Needed: the left rear cover of a small aircraft's body, from x 600 to the tail's end at x 1346 (x aft, z up). It includes half of a thin fin along the roof.

- The front edge butts against the next panel. The centre edge meets the right half with 0.6 mm of filler between them. Both joints are taped inside.
- Outer lines (keel z; half width and its z; crown z): x 815: 515; 316 at 854; 1265. x 1040: 643; 240 at 903; 1174. x 1209: 750; 160 at 928; 1099. The fin rises 36, 88 and 130 mm above these crowns.
- An 80 mm arm tube, swept 22° aft, passes out at x 1108, z 945. It ends square at x 1140, 287 mm off centre, and is already in place when this half goes on from the side. A fairing will hide up to 160 mm fore and aft of x 1075.
- A whip aerial with a 12 mm stud stands at x 675, z 1010.
- Air leaves by eight 32 mm belly holes: from x 650, 122 mm off centre, four along and two across at 42 mm pitch.
- It bears no load but its own. Electronics sit inside.
- 30 a year.

Splitting the tail at the centre plane leaves each half open toward the middle, so it comes off a former sideways, half fin included. I vacuum-form it in flame-retardant ABS, 2.6 mm thick as formed, and rout the edges and holes.

The arm's opening is a slot 140 mm long and 88 mm high. The height gives the 80 mm tube 4 mm above and below. The length lets the half slide on sideways over the tube's end. The tube meets the flank almost square and takes up only x 1071 to 1144 there, but its end reaches aft to x 1177. The slot runs from x 1048 to 1188, which leaves 23 mm ahead and 11 mm behind. The slot stays within the fairing's cover.

The aerial's hole is 12.5 mm, square to the skin so that its nut seats flat. The eight air holes run vertically.

At the very end the skin closes in a narrow rear face with its outer edges rounded to 2.6 mm. This suits a formed sheet and leaves no sharp edge at hand height. The centre edge is trimmed 0.3 mm short, as this half's share of the filler.

The part in CadQuery (millimetres):

```python
"""Left tail shell."""

import functools
import math
import cadquery as cq

POD = [
    (-1490, 670, 0, 670, 0, 670, 670, 0, 0),
    (-1454, 600, 60, 622, 84, 666, 722, 6, 0),
    (-1349, 498, 124, 545, 167, 656, 799, 12, 0),
    (-1180, 402, 203, 488, 255, 645, 920, 18, 0),
    (-955, 316, 297, 455, 338, 629, 1076, 24, 0),
    (-686, 246, 380, 428, 401, 614, 1229, 26, 0),
    (-386, 209, 428, 403, 437, 605, 1346, 26, 0),
    (-70, 209, 426, 402, 444, 612, 1404, 26, 0),
    (246, 272, 383, 444, 425, 675, 1406, 26, 0),
    (546, 383, 316, 527, 381, 773, 1353, 26, 0),
    (815, 515, 245, 632, 316, 854, 1265, 24, 36),
    (1040, 643, 178, 727, 240, 903, 1174, 22, 88),
    (1209, 750, 116, 806, 160, 928, 1099, 19, 130),
    (1314, 820, 58, 856, 80, 941, 1052, 14, 156),
    (1350, 848, 16, 876, 24, 945, 1036, 7.5, 150),
]
FIN = [(2.8, 0), (1.6, 0.03), (1.15, 0.2), (1, 0.6), (0.85, 0.95), (0.4, 1), (0, 1)]  # its flank: share of thickness, share of rise
NOSE, TAIL = -1488, 1346
CHINE = 6  # the chine's place among a section's points
SKIN = 2.6
SPLICES, SPLICE_GAP = (-60, 600), 0.2  # each side is three panels that fit the former and the router; their joints are filled and painted over
SEAM_GAP = 0.6  # filler between the halves
BLEND = 0.002  # share of a span over which a fair curve changes its curvature


def pod_row(t):
    """The pod's lines at t, which counts rows from the nose."""
    k = min(int(t), len(POD) - 2)
    first = (POD[1][0], *(2 * a - b for a, b in zip(POD[0][1:], POD[1][1:])))
    last = (POD[-2][0], *(2 * a - b for a, b in zip(POD[-1][1:], POD[-2][1:])))
    s = t - k
    return [b + s * (c - a + s * (2 * a - 5 * b + 4 * c - d + s * (3 * (b - c) + d - a))) / 2 for a, b, c, d in zip(*[first, *POD, last][k:k + 4])]


def solve(f, lo, hi):
    """Where f changes its sign between lo and hi."""
    below = f(lo) < 0
    for _ in range(32):
        mid = (lo + hi) / 2
        lo, hi = (mid, hi) if (f(mid) < 0) == below else (lo, mid)
    return lo


@functools.cache
def pod_station(x):
    return solve(lambda t: pod_row(t)[0] - x, 0, len(POD) - 1)


@functools.cache
def pod_net(t):
    """The points that shape half a section, from keel to crown."""
    x, keel, cy, cz, by, bz, crown, fin, rise = pod_row(t)
    belly = [(cy * s, keel + (cz - keel) * s ** 2.4) for s in (0, 0.1, 0.3, 0.5, 0.7, 0.9, 1)]
    side = [(by - (by - cy) * s ** 2.4, bz - (bz - cz) * s) for s in (0.87, 0.62, 0.37, 0.12)]
    roof = lambda y: bz + (crown - bz) * math.sqrt(1 - (y / by) ** 1.9)
    arc = math.acos(FIN[0][0] * fin / by)
    upper = [(y, roof(y)) for y in (by * math.cos(arc * (k + 0.5) / 10.5) for k in range(10))]
    ridge = [(fin * f, roof(fin * max(f, 0.4)) + max(rise, 0) * h) for f, h in FIN]
    return [cq.Vector(x, y, z) for y, z in belly + side + upper + ridge]


def pod_inset(t, wall):
    net, ahead, out = pod_net(t), pod_net(t + 0.001), []
    for k, (p, q) in enumerate(zip(net, ahead)):
        legs = [b - a for a, b in zip(net[max(k - 1, 0):k + 1], net[max(k, 1):k + 2])]
        m, n = ((q - p).cross(leg).normalized() for leg in (legs[0], legs[-1]))
        out.append(p + (m + n) * (wall / (1 + m.dot(n))))
    return out


@functools.cache
def pod_points(x, wall=0):
    """The same points at x, for a surface that lies wall inside the skin."""
    if not wall:
        return [cq.Vector(x, p.y, p.z) for p in pod_net(pod_station(x))]
    nets = [pod_inset(pod_station(x + d), wall) for d in (-wall, 0, wall)]
    share = lambda p, three: math.prod((x - q.x) / (p.x - q.x) for q in three if q is not p)
    return [cq.Vector(x, sum(p.y * share(p, three) for p in three), sum(p.z * share(p, three) for p in three)) for three in zip(*nets)]


def fair_point(points, u):
    """The place at u, which counts spans, on the quadratic B-spline that the points shape."""
    spans = len(points) - 2
    k = min(int(u), spans - 1)
    a, b, c = points[k:k + 3]
    lo, hi = max(k - 1, 0), min(k + 2, spans)
    m = a + (b - a) * ((u - lo) / (k + 1 - lo))
    n = b + (c - b) * ((u - k) / (hi - k))
    return m + (n - m) * (u - k)


def fair(points):
    spans = len(points) - 2
    params = [0.0, *(k + d for k in range(1, spans) for d in (-BLEND, 0.0, BLEND)), float(spans)]
    return cq.Edge.makeSpline(
        [fair_point(points, u) for u in params],
        tangents=[(points[1] - points[0]) * 2, (points[-1] - points[-2]) * 2],
        parameters=params,
        scale=False,
    )


def stations(first, last, count):
    a, b = pod_station(first), pod_station(last)
    return [pod_row(a + (b - a) * k / count)[0] for k in range(count + 1)]


def pod_half(wall=0):
    """The right half of the pod as a solid; with a wall, the room inside, which reaches past the middle."""
    sections = []
    for x in stations(NOSE + wall, TAIL - wall, 34):
        p = list(pod_points(x, wall))
        p[0], p[-1] = (cq.Vector(x, -4 if wall else 0, q.z) for q in (p[0], p[-1]))
        sections.append(cq.Wire.assembleEdges([fair(p[:CHINE + 1]), fair(p[CHINE:]), cq.Edge.makeLine(p[-1], p[0])]))
    return cq.Workplane(obj=cq.Solid.makeLoft(sections))


SHELL_SLOT, SHELL_SLOT_W = (1118, 945, 140), 88  # under the end fairing: x, z, length
VENT_D, VENT_PITCH = 32, 42
TAIL_OUTLET = (650, 122, 4, 2)
AERIAL_STUD = 12
WHIP_X = 675
WHIP_Z = 1010


def flank_point(x, z):
    """The point of the skin above the chine at x and z."""
    p = pod_points(x)[CHINE:]
    return fair_point(p, solve(lambda u: fair_point(p, u).z - z, 0, len(p) - 2))


def skin_place(x, z):
    """On the skin, with z square to it and outward."""
    at, ahead, above = (flank_point(x + dx, z + dz) for dx, dz in ((0, 0), (1, 0), (0, 1)))
    return cq.Plane(origin=at, xDir=ahead - at, normal=(above - at).cross(ahead - at))


def belly_z(x, y):
    p = pod_points(x)[:CHINE + 1]
    return fair_point(p, solve(lambda u: fair_point(p, u).y - y, 0, len(p) - 2)).z


x, y, along, across = TAIL_OUTLET
VENTS = [(x + i * VENT_PITCH, y + j * VENT_PITCH) for i in range(along) for j in range(across)]

# the panel's share of the right half, behind the splice and clear of the seam
room = cq.Workplane("XY").box(2000, 1000, 2000, centered=False).translate((SPLICES[-1] + SPLICE_GAP / 2, SEAM_GAP / 2, 0))

panel = (
    pod_half()
    .faces(">X").edges("not <Y").fillet(SKIN)  # the trailing edge
    .intersect(room)
    .cut(pod_half(SKIN))
)

x, z, length = SHELL_SLOT
panel = panel.cut(
    cq.Workplane("XZ", origin=(0, 110, 0))
    .pushPoints([(x, z)])
    .slot2D(length, SHELL_SLOT_W)
    .extrude(-400)
)

# for the whip aerial
panel = panel.cut(cq.Workplane(skin_place(WHIP_X, WHIP_Z)).circle((AERIAL_STUD + 0.5) / 2).extrude(30, both=True))

for x, y in VENTS:
    panel = panel.cut(cq.Workplane("XY", origin=(x, y, belly_z(x, y))).circle(VENT_D / 2).extrude(40, both=True))

result = panel.mirror("XZ")
```
